A tow tug's lamp arch parts at a joint in each post. This is the piece above the left joint, as seen from in front of the tug.

Datum: the post's centre at the joint. The post below is 44.45 mm square outside, and yours continues it. At 345 mm its centre line meets that of an equal tube which leans forward at 45°. A steel sleeve, 34.9 mm square, reaches 70 mm up inside, against the inboard and front walls, and must be fixed there for good.

A lamp bracket needs two M4 threads on the outboard face, 211 mm up, 10 mm ahead of the centre and 4 mm behind. The lamp's axis is 38 mm off that face, and its 3 mm lead rises from there, leaning 20° toward the post. Five such leads run down inside.

The post carries half of a roof of about 15 kg, centred 0.2 m ahead. Rain. 60 a year.

The load is small: 7.5 kg × 9.81 × 0.2 m = 15 N m, which bends a 44.45 × 3 mm tube with 2.4 MPa. What counts is a flush joint and room inside. The 3 mm wall leaves 38.45 mm, so the sleeve enters with 3.5 mm of play.

The piece is sawn from S235 square tube: square at the joint, and at 22.5° at the top, half of the 45° turn, so that both tubes meet with equal faces for welding.

All holes are drilled through one wall. Two of 12 mm in the inboard wall, 20 and 52 mm up, are plug-welded to the sleeve that lies against it. Two of 6 mm outboard take M4 rivet nuts, as no hand reaches inside.

The lead's hole, 12 mm for a grommet, is 66 mm above those. There the leaning lead is already within 14 mm of the post.

The model, in build123d:

```python
"""Left upper post."""

import math
from build123d import *

UP = (0, 0, 1)
BACK = (0, 1, 0)
RIGHT = (1, 0, 0)
SIDES = (-1, 1)
UNDER = (Align.CENTER, Align.CENTER, Align.MAX)


def tan(degrees):
    return math.tan(math.radians(degrees))


def seat(x, y, z, out=UP, across=None):
    """A place on a face, with its z axis pointing out of that face."""
    return Location(Plane((x, y, z), x_dir=across, z_dir=out))


def raised(places, height):
    return [place * Pos(0, 0, height) for place in places]


def within(frame, places):
    return [frame * place for place in places]


SHEET = 1.9
GAUGE = 3.04
RIVET_NUT = {4: (6, 9), 5: (7, 10), 6: (9, 11)}  # hole, length when set
TOP = 838
TUBE, TUBE_WALL, TUBE_R = 44.45, 3, 4
POST_X, POST_Y = 448, 722
KNEE_Z, JOINT_Z, NECK_Z = 966, 1400, 1745
LEG_LEAN, ROOF_LEAN, ROOF_PITCH = 30, 45, 32
SHOULDER, PEAK_X = 274, 79  # on the tubes' centre line, in the roof's plane
PEAK = SHOULDER + (POST_X - PEAK_X) * tan(ROOF_PITCH)
ROOF = Location((0, POST_Y, NECK_Z), (90 + ROOF_LEAN, 0, 0))  # y runs up the roof, z out of its underside
FOOT_Y = POST_Y - (KNEE_Z - TOP + SHEET) * tan(LEG_LEAN)
SLEEVES = [Pos(s * POST_X, POST_Y, JOINT_Z) for s in SIDES]
PROJECTOR_MOUNTS = [seat(s * (POST_X + TUBE / 2), POST_Y, 1611, (s, 0, 0), BACK) for s in SIDES]
PROJECTOR_SCREWS = [Pos(x, 0, GAUGE) for x in (-10, 4)]
LEAD_RISE = 66
PROJECTOR_NUTS = raised([mount * screw for mount in PROJECTOR_MOUNTS for screw in PROJECTOR_SCREWS], -GAUGE)
LEAD_HOLES = [Pos(0, 0, LEAD_RISE) * mount for mount in PROJECTOR_MOUNTS]


def arch_line(side):
    """The corners of the arch's centre line, from one foot over the ridge to the far shoulder."""
    x = side * POST_X
    roof = [(ROOF * Pos(*point)).position for point in ((x, SHOULDER), (side * PEAK_X, PEAK), (-side * PEAK_X, PEAK), (-x, SHOULDER))]
    return [Vector(x, FOOT_Y, TOP - SHEET), *(Vector(x, POST_Y, z) for z in (KNEE_Z, JOINT_Z, NECK_Z)), *roof]


POST_PORT = 12
LEG, LOWER_POST, UPPER_POST, STAY, RAFTER, RIDGE = range(6)


def tube_place(index, side):
    start, end = arch_line(side)[index:index + 2]
    return seat(*start, end - start, RIGHT if index < RAFTER else Plane(ROOF).z_dir)


def holes(places, diameter, depth):
    with Locations(*places):
        Cylinder(diameter / 2, depth, align=UNDER, mode=Mode.SUBTRACT)


def rounded(width, length, radius):
    with BuildSketch() as shape:
        RectangleRounded(width, length, radius)
    return shape.sketch


def prism(sketch, start, end, plane=Plane.XY, mode=Mode.ADD):
    """Extrudes a sketch between two heights over a plane."""
    extrude(plane.offset(start) * sketch, amount=end - start, dir=plane.z_dir, mode=mode)


def box_tube(size, wall, radius, start, end):
    prism(rounded(size, size, radius), start, end)
    prism(rounded(size - 2 * wall, size - 2 * wall, radius - wall), start, end, mode=Mode.SUBTRACT)


def arch_tube(index, side, *drilled):
    """One tube of the arch along z, mitred to its neighbours. drilled: (places on the tug, diameter), through one wall."""
    local = tube_place(index, side).inverse()
    line = [(local * Pos(point)).position for point in arch_line(side)]
    ways = [(b - a).normalized() for a, b in zip(line, line[1:])]
    with BuildPart() as tube:
        box_tube(TUBE, TUBE_WALL, TUBE_R, -TUBE, line[index + 1].Z + TUBE)
        split(bisect_by=Plane(line[index], z_dir=ways[index - 1] + ways[index] if index else Plane(local).z_dir), keep=Keep.TOP)
        split(bisect_by=Plane(line[index + 1], z_dir=ways[index] + ways[index + 1]), keep=Keep.BOTTOM)
        for places, diameter in drilled:
            holes(within(local, places), diameter, TUBE_WALL + 0.5)
    return tube.part


side = -1

k = SIDES.index(side)
plug_welds = [SLEEVES[k] * seat(-side * TUBE / 2, 0, z, (-side, 0, 0)) for z in (20, 52)]

result = arch_tube(UPPER_POST, side, (PROJECTOR_NUTS, RIVET_NUT[4][0]), ([LEAD_HOLES[k]], POST_PORT), (plug_welds, 12))
```
